Two identical steps in a toy's gear train each slow the motion by three. One piece does both jobs, so 200,000 are needed a year.

Requirements, with heights in mm from the lower face of its input teeth:

- It turns freely on a fixed 2 mm steel pin, between case bosses at -3.6 and 6.2.
- Input: a 10-tooth pinion, module 0.5, 20°, profile shift +0.3, on an axis 9.92 away, covering heights -0.4 to 3.
- Output: a gear with profile shift -0.3, heights -3 to -0.8, with 30 teeth at 9.92 or 36 teeth at 11.42.
- Above the input teeth, the neighbouring gears leave room for 4.1 mm across.
- Up to 1,250 rpm; at worst 9 N on the output teeth.
- Greased once, quiet, no service.

Three to one from a 10-tooth pinion means 30 teeth on the wheel, and the same 10-tooth pinion again on the output side. I mould both as one piece in acetal, which runs on steel with little friction and needs no second bearing material.

The wheel is 2.2 mm wide. The pinion is 3.4 mm, so it covers the driven gear with some end play. Its profile is shifted out by 0.3 module, which thickens the roots of so small a pinion; the wheel is shifted in by as much. At 9 N the pinion's teeth see about 9/(2.2 × 0.5 × 0.3) = 27 MPa.

The axes stand 0.08 mm closer than the pitch circles, which uses up about 0.06 mm of play. I therefore thin the wheel's teeth by 0.14 mm.

A 3.8 mm hub fills the height up to the far boss and leaves 0.2 mm at each end. It also makes the 2.1 mm bore 9.4 mm long, so the gear can't tilt much on its pin.

The part in FreeCAD (millimetres):

```python
"""Compound gear."""

import math
import FreeCAD as App
import Part
from FreeCAD import Vector

DRAFT = 1
MODULE = 0.5
SHIFT = 0.3
BACKLASH = 0.14
PINION_TEETH = 10
WHEEL_GEAR_TEETH = 30
GEAR_WIDTH = 2.2
PINION_WIDTH = 3.4
GEAR_HUB_D = 3.8
GEAR_HUB = 3.8
GEAR_BORE = 2.1


def sin(degrees):
    return math.sin(math.radians(degrees))


def cos(degrees):
    return math.cos(math.radians(degrees))


def tan(degrees):
    return math.tan(math.radians(degrees))


def rod(root, tip, d, draft=DRAFT):
    """A round post or core pin, d across at its tip and wider toward its root."""
    way = tip - root
    return Part.makeCone(d / 2 + way.Length * tan(draft), d / 2, way.Length, root, way)


def turned(profile):
    """A solid of revolution about z from its outline in r and z."""
    points = [(0, profile[0][1]), *profile, (0, profile[-1][1]), (0, profile[0][1])]
    outline = Part.makePolygon([Vector(r, 0, z) for r, z in points])
    return Part.Face(outline).revolve(Vector(0, 0, 0), Vector(0, 0, 1), 360)


def hole(mouth, floor, d, lead_in):
    """A cored hole up from z = mouth to z = floor, d across, with a lead-in at its mouth."""
    r = d / 2
    return turned([(r + lead_in + 0.1, mouth - 0.1), (r, mouth + lead_in), (r, floor)])


def gear_face(teeth, shift, backlash=0.0):
    """An involute gear's section, 20 degrees, with a tooth on the x axis."""
    pitch = MODULE * teeth / 2
    base, root, tip = pitch * cos(20), pitch - MODULE * (1.25 - shift), pitch + MODULE * min(1 + shift, 1.2)

    def involute(r):
        a = math.acos(min(base / r, 1))
        return math.tan(a) - a

    def half(r):
        thickness = MODULE * (math.pi / 2 + 2 * shift * tan(20)) - backlash
        return math.degrees(thickness / (2 * pitch) + involute(pitch) - involute(r))

    def at(r, angle):
        return Vector(r * cos(angle), r * sin(angle), 0)

    low, edges = max(base, root), []
    for k in range(teeth):
        turn = 360 * k / teeth
        rising, falling = ([at(r, turn + way * half(r)) for r in (low, (low + tip) / 2, tip)] for way in (-1, 1))
        gap = [falling[0], at(root, turn + half(low) + 0.2), at(root, turn + 360 / teeth - half(low) - 0.2), at(low, turn + 360 / teeth - half(low))]
        gap = gap if low > root else [gap[0], gap[-1]]
        edges += [Part.Arc(*rising).toShape(), Part.LineSegment(rising[2], falling[2]).toShape(), Part.Arc(*falling[::-1]).toShape(),
                  *(Part.LineSegment(a, b).toShape() for a, b in zip(gap, gap[1:]))]
    return Part.Face(Part.Wire(edges))


def gear(teeth, shift, z0, z1, backlash=0.0):
    return gear_face(teeth, shift, backlash).translated(Vector(0, 0, z0)).extrude(Vector(0, 0, z1 - z0))


wheel = gear(WHEEL_GEAR_TEETH, -SHIFT, 0, GEAR_WIDTH, BACKLASH)
pinion = gear(PINION_TEETH, SHIFT, -PINION_WIDTH, 0)
hub = rod(Vector(0, 0, GEAR_WIDTH), Vector(0, 0, GEAR_WIDTH + GEAR_HUB), GEAR_HUB_D)

compound = wheel.multiFuse([pinion, hub]).removeSplitter()
compound = compound.cut(hole(-PINION_WIDTH, GEAR_WIDTH + GEAR_HUB, GEAR_BORE, 0.2))

result = compound
Part.show(result)
```
